- Carries the rotor of a small brushless motor and drives a belt pulley below it.
- Heights z are from the underside of the drive's base plate.
- Pulley: 5 mm D-shaped bore with its flat 2 mm from the axis, z = 3 to 11. The belt pulls at z = 6.9.
- Bearings: 5 × 13 × 4 at z = 13 to 17; 4 × 9 × 4 at z = 35.2 to 39.2.
- Rotor hub: 6 mm bore, z = 18.5 to 29.5, pushed on from above; it must not slip.
- Load: 1.03 Nm and 135 N of belt pull in a stall, 0.29 Nm in regular use, up to about 4,000 rpm.
- The housing's top is at z = 40; nothing may stand above it.
- Quantity: 20 a year.

The belt hangs outside the lower bearing, and that sets the strength. At the bearing's middle the bending is 135 × 8.1 = 1,094 Nmm, or 89 MPa in a 5 mm shaft. With 42 MPa of torsion the combined stress is about 115 MPa. Stainless 303 carries that, before belt preload, and turns cleanly.

The shaft steps up to an 8 mm collar just under the hub and down again on both sides, so the hub and both bearings go on from their own ends against a shoulder. A 6.5 mm step touches only the lower bearing's inner ring, and a 5.4 mm one the upper's.

The hub's seat is knurled and 0.04 mm over size, so the press fit holds the torque without a key. The journals are ground 0.004 mm over size. A flat up to z = 11 drives the pulley. The top ends at z = 39.8.

The model, in CadQuery:

```python
"""Motor shaft."""

import cadquery as cq

LEAD_IN = 0.3
BELT_Z = (3.6, 10.2)
PULLEY_TOP = 11
FLANGE_T = 0.6
SMALL_BEARING = (5, 13, 4)
TAIL_BEARING = (4, 9, 4)
SHIELD_SEAT_Z = 13
CAN_SEAT_Z = 35.2
SMALL_SHOULDER, TAIL_SHOULDER, PRESS, JOURNAL_PRESS = 6.5, 5.4, 0.04, 0.004
SMALL_JOURNAL, TAIL_JOURNAL = (size[0] + JOURNAL_PRESS for size in (SMALL_BEARING, TAIL_BEARING))
HUB_SEAT_D = 6
FLAT_X = 2  # the flat that drives the motor pulley
CAN_TOP = 40
RING_Z = (19.5, 29.5)
HUB_Z = 18.5


def half_section(corners):
    """The outline of a turned piece, from (diameter, z) corners."""
    return cq.Workplane("XZ").polyline([(d / 2, z) for d, z in corners]).close()


def shaft_corners(z0, steps):
    """Corners of a stepped shaft, from (diameter, up to z) steps; its ends have a lead-in."""
    corners, z = [], z0
    for d, top in steps:
        corners += [(d, z), (d, top)]
        z = top
    first, last = steps[0][0], steps[-1][0]
    return [(0, z0), (first - 2 * LEAD_IN, z0), (first, z0 + LEAD_IN), *corners[1:-1], (last, z - LEAD_IN), (last - 2 * LEAD_IN, z), (0, z)]


MOTOR_SHAFT = (BELT_Z[0] - FLANGE_T, [(SMALL_JOURNAL, SHIELD_SEAT_Z + SMALL_BEARING[2]), (SMALL_SHOULDER, HUB_Z - 1), (8, HUB_Z), (HUB_SEAT_D + PRESS, RING_Z[1]),
                                      (TAIL_SHOULDER, CAN_SEAT_Z), (TAIL_JOURNAL, CAN_TOP - 0.2)])


def make_motor_shaft():
    """The hub's seat is knurled."""
    shaft = half_section(shaft_corners(*MOTOR_SHAFT)).revolve(360, (0, 0, 0), (0, 1, 0))
    flat = cq.Workplane("XY").box(3 - FLAT_X, 6, PULLEY_TOP, centered=(False, True, False)).translate((FLAT_X, 0, 0))
    return shaft.cut(flat)


result = make_motor_shaft()
```
